Datum: floor, centre of the rotor square, z up; mm.

- Carries an 18 g toy quadcopter's motors, cell and board; survives 1.5 m falls. 200,000 a year.
- Motors: 6 x 12, at (±18.5, ±18.5), base z 4.2, 1.1 mN m when stalled. Leads rise inboard; the base stays reachable from below.
- Cell: 14 x 20 x 8.5, centre x -1.2, base z 2.95, on foam from z 1.85.
- Board: underside z 12.55, 0.8 thick. Holes 15 from centre: 1.9 at 45°, 1.3 at 225°, 1.6 at 135° and 315° for 1.4 x 8 screws from below, heads 2.7, tips z 16.1.
- Upper shell: meets at z 10; sides are R18.8 arcs centred 30.6 out on x and y. Outboard of each motor a rigid lug, 32° wide, reaches radius 6.35, top z 11.25. Its bosses stand on the board over the four holes, bored 1.9 and 1.3 for pins and 1.1 for the screws, up to z 16.6; a lip at z 16.4 shuts each motor in.
- Switch knob, 1.3 square, at (9, 2.3), ±1 along y, tip z 2.05, and charging socket, 3.2 in x by 4.2 in y, at (9.1, -4), mouth z 3.05, both reached from the +x flank and below.

One ABS injection moulding, 0.95 mm walls, replaces separate motor mounts and a cell tray.

- **Motors:** each cup has a ledge at z 4.2 and three ribs that grip the can by 0.05 mm. The bottom is open for a support pin, slotted to clear the leads, and an inboard channel takes them up.
- **Cell:** flat partitions leave 0.2 to 0.3 mm a side, so the belly's curved flanks can't press the pouch's sides.
- **Board:** two posts carry pins of 1.7 and 1.1 mm, which key it one way round. Two more take the screws, with heads sunk in wells.
- **Latch:** a loop hooks over each lug. Its legs are 0.95 mm thick, free for 4.7 mm, and spring 0.3 mm: 3 x 0.95 x 0.3 / (2 x 4.7²) = 1.9 % strain.
- **Mould:** latch windows open from below and the flank notches lean 3°, so no slides are needed.

Twelve peg feet hold the belly 0.9 mm off the floor.

The part in build123d (millimetres):

```python
"""Lower shell."""

import functools
import math
from build123d import *

ENVELOPE, HEIGHT = 74, 24
MOTOR_PITCH = 37
MOTOR_RADIUS = MOTOR_PITCH / math.sqrt(2)
ARMS = (45, 135, 225, 315)
SEAM = 10
WALL = 0.95
DRAFT = 1
LEAD_IN = 0.3
ROOT_R = 0.25  # inside corners
WAIST, SCOOP_R, SCOOP_LEAN = 11.8, 18.8, 3
ARM_END = 24
BELLY_BLEND = 1.2
BELLY = [(0.9, 7.4, 9.3, 5.5), (1.2, 8.3, 10.2, 5.6), (1.9, 9.25, 11.05, 5.7), (3.2, 10.45, 11.9, 4.9), (4.6, 12.1, 13.1, 3.6),
         (5.8, 14.4, 14.9, 2.7), (6.9, 17.2, 17.2, 2.2), (7.65, 19.9, 19.9, 2), (8.05, 22.1, 22.1, 2), (8.3, ARM_END, ARM_END, 2)]
BELLY_ROOM = [(1.85, 7.4, 9.3, 5.7), (2.1, 8.0, 9.8, 5.9), (2.7, 8.75, 10.45, 6), (3.9, 9.75, 11.2, 5.1), (5.4, 11.6, 12.6, 3.7),
              (6.7, 14.1, 14.5, 2.7), (7.8, 16.9, 16.9, 2.2), (8.55, 19.6, 19.6, 2), (9, 22, 22, 2), (9.25, 23.8, 23.8, 2)]
BELLY_GATE_D, BELLY_DIMPLE = 1, 0.3  # the pin gate in the middle of the belly is trimmed to a dimple
MOTOR_D = 6
MOTOR_SEAT = 4.2
POD_R = 4.7
PAD_R = 5.95
POD_FLAT = 4.55  # a flat band runs up each side, above the peg
CUP_R, CUP_BOTTOM, RING_BOTTOM, RING_CHAMFER = 4.1, 2.3, 7.9, 0.6
SLOT_ANGLE, PEG_W, PEG_T, PEG_OUT = 24, 2.2, 1.25, 0.1
PEGS = (-90, 0, 90)
BORE_R, LEDGE_R = 3.05, 2.3
CRUSH_ANGLE, CRUSH, CRUSH_TOP = 16, 0.05, 9  # ribs without draft keep the can from turning; the ledge and the upper shell's lip shut it in
CHANNEL_W, CHANNEL_END, DUCT_W = 1.4, 3.6, 3.5  # way for the motor leads
LOOP_IN, LOOP_T, LOOP_TOP, LOOP_CORNER = PAD_R + 0.1, 0.95, 12.35, 0.9
LOOP_OUT = LOOP_IN + LOOP_T
LOOP_ANGLE = 62
WINDOW_ANGLE = 37
LUG_H = 1.25
LOOP_FOOT, LOOP_ROOT, LATCH_PLAY = 5.6, 6.65, 0.1  # the legs stand free of the ring for 4.7, and spring over the lug at 1.9 % strain
CELL = (14, 20, 8.5)  # over all: an 851418 pouch and 2 mm of protection strip under the tape at its -y end
CELL_X = -1.2
CELL_PLAY = 0.2
CELL_GAP = 1.1  # under and over the cell, filled by foam: 1.6 of give in all, for 0.85 of swelling
FLOOR = BELLY_ROOM[0][0]
CELL_Z = FLOOR + CELL_GAP
PARTITIONS = ((1, 13, 11), (-1, 11, 8))  # a flat wall along each side of the pouch: side, length, height of its top
BOARD_Z = CELL_Z + CELL[2] + CELL_GAP
POST_AT = 15
POST_D = 2.3
PIN_H = 2.4
PINS = {45: 1.7, 225: 1.1}  # arm: diameter; the thick pin enters one boss only, and so keys the board and the upper shell
BOSS_FLOOR = 16.6  # the upper shell's bosses are cored up to here
SCREW_ARMS = (135, 315)
SCREW_L = 8
SCREW_HOLE = 1.6
SCREW_WELL = 3
SCREW_SEAT = BOSS_FLOOR - 0.5 - SCREW_L
SWITCH_AT = (9, 2.3)
SOCKET_AT = (9.1, -4)
NOTCH_X, NOTCH_R, SHUT_OFF = 7.8, 0.8, 3  # the notches lean, as steel shuts on steel there
SWITCH_NOTCH, SOCKET_NOTCH = (4, 5.9), (4.7, 6.4)  # width at its top, height of its top
UP = (Align.CENTER, Align.CENTER, Align.MIN)


def lean(height, angle=DRAFT):
    return height * math.tan(math.radians(angle))


def polar(radius, angle):
    return Vector(radius, 0).rotate(Axis.Z, angle)


def pods():
    return PolarLocations(MOTOR_RADIUS, len(ARMS), ARMS[0])


def post(arm):
    return Location(polar(POST_AT, arm), arm)


def scoop_axes():
    return PolarLocations(WAIST + SCOOP_R, len(ARMS))


def turned(outline, rounds=(), angle=360):
    """A solid of revolution about z from (radius, height) corners, centred on +x if it is a sector; rounds lists (corner's index, radius)."""
    with BuildPart() as body:
        with BuildSketch(Plane.XZ.rotated((0, 0, -angle / 2))) as section:
            Polygon(*outline, align=None)
            for index, radius in rounds:
                fillet(section.vertices().sort_by_distance((*outline[index], 0))[0], radius)
        revolve(axis=Axis.Z, revolution_arc=angle)
    return body.part


def wedge(angle, start, rise):
    """A radial wedge about +x, of that angle at height start, whose two flanks close in with the draft as it rises or falls."""
    with BuildPart() as body:
        with BuildSketch(Plane.XY.offset(start)):
            Polygon((0, 0), polar(2 * POD_R, -angle / 2), polar(2 * POD_R, angle / 2), align=None)
        extrude(amount=rise, taper=DRAFT)
    return body.part


def scoop_edges(body, skin):
    return [edge for side in body.faces().filter_by(GeomType.CONE) for edge in side.edges() if edge in skin.edges()]


def oval(half_x, half_y, fullness, count=32):
    ways = [polar(1, k * 360 / count) for k in range(count)]
    reach = [(abs(w.X) ** fullness + abs(w.Y) ** fullness) ** (-1 / fullness) for w in ways]
    return Edge.make_spline([Vector(half_x * r * w.X, half_y * r * w.Y) for r, w in zip(reach, ways)], periodic=True, parameters=list(range(count + 1)))


@functools.cache
def belly(share=0):
    """The body below the seam. Share 1 is the room inside, which reaches above the seam; 0.5 the middle of the wall."""
    inset, top = share * WALL, SEAM + share
    rows = [[a + share * (b - a) for a, b in zip(outer, inner)] for outer, inner in zip(BELLY, BELLY_ROOM)]
    with BuildPart() as body:
        for height, *size in rows:
            with BuildSketch(Plane.XY.offset(height)):
                make_face(oval(*size))
        loft()
        extrude(body.faces().sort_by(Axis.Z)[-1], top - rows[-1][0])
        with scoop_axes():
            Cone(SCOOP_R + inset + lean(SEAM, SCOOP_LEAN), SCOOP_R + inset - lean(4, SCOOP_LEAN), SEAM + 4, align=UP, mode=Mode.SUBTRACT)
        if share in (0, 1):
            fillet(scoop_edges(body, body.faces().filter_by(GeomType.BSPLINE).sort_by(SortBy.AREA)[-1]), BELLY_BLEND - inset)
    return body.part


def between_flats():
    """A slab whose two faces trim a pod's sides, and lean in from the seam both ways."""
    half = POD_FLAT - lean(SEAM)
    with BuildPart() as slab:
        with BuildSketch(Plane.YZ):
            Polygon((half, 0), (POD_FLAT, SEAM), (half, 2 * SEAM), (-half, 2 * SEAM), (-POD_FLAT, SEAM), (-half, 0), align=None)
        extrude(amount=2 * POD_R, both=True)
    return slab.part


def latch_window():
    """The way up through the latch, which leaves its two legs and the bar that holds the lug."""
    bottom, top = LOOP_FOOT - 0.4, SEAM + LUG_H + LATCH_PLAY
    with BuildPart() as window:
        add(wedge(WINDOW_ANGLE, bottom, top - bottom))
        Cone(POD_R - lean(SEAM), POD_R + lean(2), SEAM + 2, align=UP, mode=Mode.SUBTRACT)
    return window.part


def lower_pod():
    """Ring, cup, three peg feet, the duct for the leads and the latch loop."""
    cup_top, flats = RING_BOTTOM - RING_CHAMFER, between_flats()
    with BuildPart() as flanks:
        add(wedge(LOOP_ANGLE, SEAM, 1 - SEAM))
        with Locations((0, 0, SEAM)):
            Cylinder(2 * POD_R, SEAM, align=UP)
    with BuildPart() as latch:
        add(turned([(CUP_R - 0.5, LOOP_FOOT), (LOOP_IN, LOOP_FOOT), (LOOP_OUT - lean(2), LOOP_ROOT - 0.1), (LOOP_OUT, SEAM), (LOOP_OUT - lean(2), LOOP_TOP),
                    (LOOP_IN, LOOP_TOP), (LOOP_IN - lean(3), LOOP_ROOT), (POD_R + lean(2), LOOP_ROOT), (POD_R, SEAM), (CUP_R - 0.5, SEAM)], [(6, 0.45), (7, 0.45)], LOOP_ANGLE))
        fillet(latch.edges().group_by(Axis.Z)[-1].filter_by(GeomType.LINE), LOOP_CORNER)
        with Locations((0, 0, LOOP_TOP - 2 * LEAD_IN)):
            Cone(LOOP_IN - LEAD_IN, LOOP_IN + 2 * LEAD_IN, 3 * LEAD_IN, align=UP, mode=Mode.SUBTRACT)
        add(flanks.part, mode=Mode.INTERSECT)
        add(latch_window(), mode=Mode.SUBTRACT)
    with BuildPart() as pod:
        add(turned([(0, CUP_BOTTOM), (CUP_R - lean(cup_top - CUP_BOTTOM), CUP_BOTTOM), (CUP_R, cup_top), (POD_FLAT - 0.15, RING_BOTTOM),
                    (POD_R - lean(SEAM - RING_BOTTOM), RING_BOTTOM), (POD_R, SEAM), (0, SEAM)]))
        add(flats, mode=Mode.INTERSECT)
        add(latch.part)
        with BuildSketch(Plane.XY.offset(RING_BOTTOM + 0.2)):
            for angle in PEGS:
                with Locations(Location(polar(CUP_R + PEG_OUT, angle), angle)):
                    RectangleRounded(PEG_T, PEG_W, 0.55, align=(Align.MAX, Align.CENTER))
        extrude(amount=-RING_BOTTOM - 0.2, taper=DRAFT)
        fillet(pod.edges().group_by(Axis.Z)[0], 0.38)
        with BuildSketch(Plane.XY.offset(SEAM - 1)):
            with Locations((-POD_R + 0.1, 0)):
                RectangleRounded(2.4, DUCT_W, 1.1, align=(Align.MIN, Align.CENTER))
        extrude(amount=CUP_BOTTOM - SEAM + 1, taper=DRAFT)
    return pod.part


def lower_pod_room():
    """Motor bore with three crush ribs and a ledge, the open bottom, four slots and the channel for the leads."""
    ledge, mouth = MOTOR_SEAT - WALL, BORE_R + lean(SEAM - MOTOR_SEAT)
    rib_r = MOTOR_D / 2 - CRUSH
    rib = turned([(rib_r, MOTOR_SEAT), (CUP_R, MOTOR_SEAT), (CUP_R, SEAM - 0.4), (mouth + 0.1, SEAM - 0.4), (rib_r, CRUSH_TOP)], angle=CRUSH_ANGLE)
    slot = wedge(SLOT_ANGLE, CUP_BOTTOM - 0.5, MOTOR_SEAT - CUP_BOTTOM + 0.5)
    with BuildPart() as room:
        add(turned([(0, -1), (BORE_R + lean(ledge + 1), -1), (BORE_R, ledge), (LEDGE_R, ledge), (LEDGE_R, MOTOR_SEAT), (BORE_R, MOTOR_SEAT),
                    (mouth, SEAM - LEAD_IN), (mouth + LEAD_IN + 0.1, SEAM + 0.1), (0, SEAM + 0.1)], [(2, ROOT_R)]))
        with PolarLocations(0, 3):
            add(rib, mode=Mode.SUBTRACT)
        with PolarLocations(0, 4, 45):
            add(slot)
        with BuildSketch(Plane.XY.offset(CUP_BOTTOM - 0.5)):
            with Locations((-CHANNEL_END, 0)):
                Rectangle(CHANNEL_END - 1, CHANNEL_W, align=(Align.MIN, Align.CENTER))
        extrude(amount=SEAM - CUP_BOTTOM + 0.6, taper=-DRAFT)
    return room.part


def notches():
    """Openings in the flank for the switch's knob and the charging socket."""
    with BuildPart() as cut:
        with BuildSketch(Plane.YZ.offset(NOTCH_X)) as arches:
            for (_, y), (width, top) in ((SWITCH_AT, SWITCH_NOTCH), (SOCKET_AT, SOCKET_NOTCH)):
                with Locations((y, 0)):
                    Trapezoid(width + 2 * lean(top, SHUT_OFF), top, 90 - SHUT_OFF, align=(Align.CENTER, Align.MIN))
            fillet([corner for corner in arches.vertices() if corner.Y > 0], NOTCH_R)
        extrude(amount=WAIST + 2 - NOTCH_X)
        with BuildSketch(Plane.XZ):
            Polygon((NOTCH_X, 0), (NOTCH_X + lean(SEAM, SHUT_OFF), SEAM), (NOTCH_X, SEAM), align=None)
        extrude(amount=WAIST, both=True, mode=Mode.SUBTRACT)
    return cut.part


def screw_post():
    """A wide foot round the well for the screw's head, tied to both walls of the arm, and a slim post up to the board."""
    foot, slim, step = SCREW_WELL / 2 + WALL, SCREW_HOLE / 2 + WALL + 0.05, SCREW_SEAT + 1
    with BuildPart() as body:
        add(turned([(0, 0), (foot + lean(step, 0.6), 0), (foot, step), (slim + lean(BOARD_Z - step), step), (slim, BOARD_Z), (0, BOARD_Z)], [(3, ROOT_R)]))
        with BuildSketch(Plane.XY.offset(step)):
            Rectangle(2.4, 4 * foot)
        extrude(amount=-step, taper=-DRAFT)
    return body.part


def screw_way():
    return turned([(0, 0), (SCREW_WELL / 2 + lean(SCREW_SEAT, 0.6), 0), (SCREW_WELL / 2, SCREW_SEAT), (SCREW_HOLE / 2 + 0.15, SCREW_SEAT), (SCREW_HOLE / 2, SCREW_SEAT + 0.15),
                   (SCREW_HOLE / 2 + lean(BOARD_Z - SCREW_SEAT, 0.6), BOARD_Z), (0, BOARD_Z)])


def pin(diameter):
    top = BOARD_Z + PIN_H
    return turned([(0, BOARD_Z), (diameter / 2, BOARD_Z), (diameter / 2 - lean(2), top - LEAD_IN), (diameter / 2 - 0.15, top), (0, top)])


@functools.cache
def make_lower_shell():
    pod, pod_room, skin = lower_pod(), lower_pod_room(), belly()
    with BuildPart() as fittings:
        for arm in PINS:
            with Locations(post(arm)):
                Cone(POST_D / 2 + lean(BOARD_Z, 0.6), POST_D / 2, BOARD_Z, align=UP)
        add([post(arm) * screw_post() for arm in SCREW_ARMS])
        for side, length, top in PARTITIONS:
            with BuildSketch(Plane.XY.offset(top)):
                with Locations((CELL_X + side * (CELL[0] / 2 + CELL_PLAY + 0.1 + WALL / 2), 0)):
                    RectangleRounded(WALL, length, 0.4)
            wall = extrude(amount=-top, taper=-DRAFT * 0.55)
            fillet(fittings.faces().sort_by_distance(wall.faces().sort_by(Axis.Z)[-1].center())[0].edges(), LEAD_IN)
    with BuildPart() as room:
        add(belly(1))
        add(fittings.part, mode=Mode.SUBTRACT)
    with BuildPart() as shell:
        add(skin)
        with pods():
            add(pod)
        add(room.part, mode=Mode.SUBTRACT)
        add(fittings.part & Pos(0, 0, SEAM) * Box(ENVELOPE, ENVELOPE, HEIGHT, align=UP, mode=Mode.PRIVATE))
        with pods():
            add(pod_room, mode=Mode.SUBTRACT)
        add([notches(), *(post(arm) * screw_way() for arm in SCREW_ARMS)], mode=Mode.SUBTRACT)
        add([post(arm) * pin(diameter) for arm, diameter in PINS.items()])
        with Locations((0, 0, BELLY[0][0])):
            Cone(BELLY_GATE_D / 2, 0.05, BELLY_DIMPLE, align=UP, mode=Mode.SUBTRACT)
    return shell.part


result = make_lower_shell()
```
